Four of these a year, for the slewing joint of a small climbing robot. The part holds the outer ring of a crossed-roller bearing, 55 mm outside and 10 mm wide, in its housing.

Measure from the housing's lower face. The housing bore is 54.99 mm, and the bearing's end face lies 2 mm up inside it. Six M4 screws come from below on a 68 mm circle, through a base plate, through this part and into lobes of 7 mm radius. The base's top is 5 mm below the housing face and has a 48.95 mm pilot, 1.5 mm high, that must centre in this part. A 36 mm hub turns inside. The bearing may be 0.1 mm narrow and must still be clamped. The joint tilts with up to 40 N m. Dry, some dust.

The screws must squeeze the bearing, not the housing. A spigot 2.2 mm high enters a bore where the bearing lies 2 mm deep, so the flange stops 0.2 mm short of the housing. A bearing 0.1 mm narrow is still held.

The flange is 4.8 mm thick and fills the rest of the 5 mm. The spigot is 54.95 mm, 0.04 under its bore, with a 0.3 mm lead-in. The 49 mm bore takes the base's pilot below and clears the hub by 6.5 mm all round. Spigot and bore are cut in one set-up, since they centre two neighbours on each other.

40 N m puts about 2 × 40 / (6 × 0.034) = 390 N on the worst screw, so milled 6061-T6 is ample. Outside, a rounded hexagon follows the screws with 6 mm corners. It is anodised black.

CAD program (CadQuery, mm):

```python
"""Clamp ring. z points up from the bearing's mid-plane; the housing's lower face is at z = -7."""

from math import cos, radians, sin
import cadquery as cq

CLEAR = {2: 2.4, 2.5: 2.9, 3: 3.4, 4: 4.5}
LEAD_IN = 0.3
RING_H = 14
LOBE_CIRCLE = 34
ROLLER = (30, 55, 10)  # RB3010 crossed-roller ring
LIP_BORE = 49
BASE_TOP = -12
PILOT_PLAY = 0.05


def circle_of(radius, count, start=0):
    return [(radius * cos(radians(start + k * 360 / count)), radius * sin(radians(start + k * 360 / count))) for k in range(count)]


LOBES = circle_of(LOBE_CIRCLE, 6, 90)
ROLLER_Z = ROLLER[2] / 2
CLAMP_GAP = 0.2  # lets the screws clamp the bearing's outer ring, which may be 0.1 narrow
CLAMP_TOP = -RING_H / 2 - CLAMP_GAP


def hexagon(z, corner):
    """The outline round the six lobes."""
    return cq.Workplane("XY", origin=(0, 0, z)).polyline(LOBES).close().offset2D(corner, "arc")


ring = (
    hexagon(BASE_TOP, 6)
    .extrude(CLAMP_TOP - BASE_TOP)
    .faces(">Z")
    .workplane(origin=(0, 0, 0))
    .circle((ROLLER[1] - PILOT_PLAY) / 2)
    .extrude(-ROLLER_Z - CLAMP_TOP)
    .faces(">Z")
    .edges()
    .chamfer(LEAD_IN)
    .faces(">Z")
    .workplane(origin=(0, 0, 0))
    .hole(LIP_BORE)
    .faces(">Z")
    .workplane(origin=(0, 0, 0))
    .pushPoints(LOBES)
    .hole(CLEAR[4])
)

result = ring
```
